The lift gearbox of a camera column bolts to the outside of an aluminium tube whose wall is only 4.5 mm thick at the seat. Please design what its screws hold on to inside.

Datum is the gearbox axis, with x to the rear and y up. A round gearbox nose, 90 mm across, passes through the wall and on through your part. Four M6 screws arrive on a 51 mm radius at 45° to the axes, and reach 10 mm past the wall. The wall also has two countersunk M4 holes at (24, 50) and (−24, −50), to hold the part while the gearbox is off.

The gearbox can put 450 N m into its screws in an emergency stop. Inside the tube there is 57 mm of room above the axis and 61 mm in front. Nobody can get a spanner in there. Ten a year.

A 4.5 mm aluminium wall gives an M6 less than one diameter of thread, and loose nuts can't be held. One steel plate with tapped holes solves both, and it clamps the wall between itself and the gearbox flange.

An emergency stop puts 450 / (4 × 0.051) = 2.2 kN on each M6 screw. The plate is 9.53 mm thick, so the screws' 10 mm reach fills the thread with over one and a half diameters in S235.

It is 100 × 112 mm with 10 mm corners, which stays 1 mm under the ceiling above the axis. The 90.6 mm opening clears the nose by 0.3 mm all round. That leaves narrow sides of 4.7 mm, but the screws sit in the corners, where there is metal. Two M4 threads take the holding screws. The plate is laser-cut, tapped and zinc plated.

CAD program (FreeCAD, mm):

```python
"""Nut plate. Inside the fixed tube: the gearbox's screws clamp the wall against it."""

import FreeCAD as App
import Part
from FreeCAD import Vector
from math import cos, radians, sin

GEARBOX_D = 90
GEARBOX_SCREW_R = 51
NUT_PLATE, NUT_PLATE_SCREWS = (100, 112, 9.53), [(24, 50), (-24, -50)]
DOWN = Vector(0, 0, -1)


def tap(points, along, m, depth):
    return [Part.makeCylinder(m / 2, depth, Vector(*p), along) for p in points]


def polar(radius, angle):
    return radius * cos(radians(angle)), radius * sin(radians(angle))


def circle_of(radius, count, start=45):
    return [polar(radius, start + 360 * i / count) for i in range(count)]


def slab(w, d, z0, z1, radius=0):
    """A rectangle, with round corners if need be, from z0 to z1."""
    box = Part.makeBox(w, d, z1 - z0, Vector(-w / 2, -d / 2, z0))
    if not radius:
        return box
    corners = [e for e in box.Edges if e.BoundBox.ZLength > (z1 - z0) / 2]
    return box.makeFillet(radius, corners)


def disc(d, z0, z1):
    return Part.makeCylinder(d / 2, z1 - z0, Vector(0, 0, z0))


w, h, t = NUT_PLATE
plate = slab(w, h, 0, t, 10)
plate = plate.cut(disc(GEARBOX_D + 0.6, 0, t))
plate = plate.cut(tap([(*p, t) for p in circle_of(GEARBOX_SCREW_R, 4)], DOWN, 6, t))
plate = plate.cut(tap([(*p, t) for p in NUT_PLATE_SCREWS], DOWN, 4, t))

result = plate
Part.show(result)
```
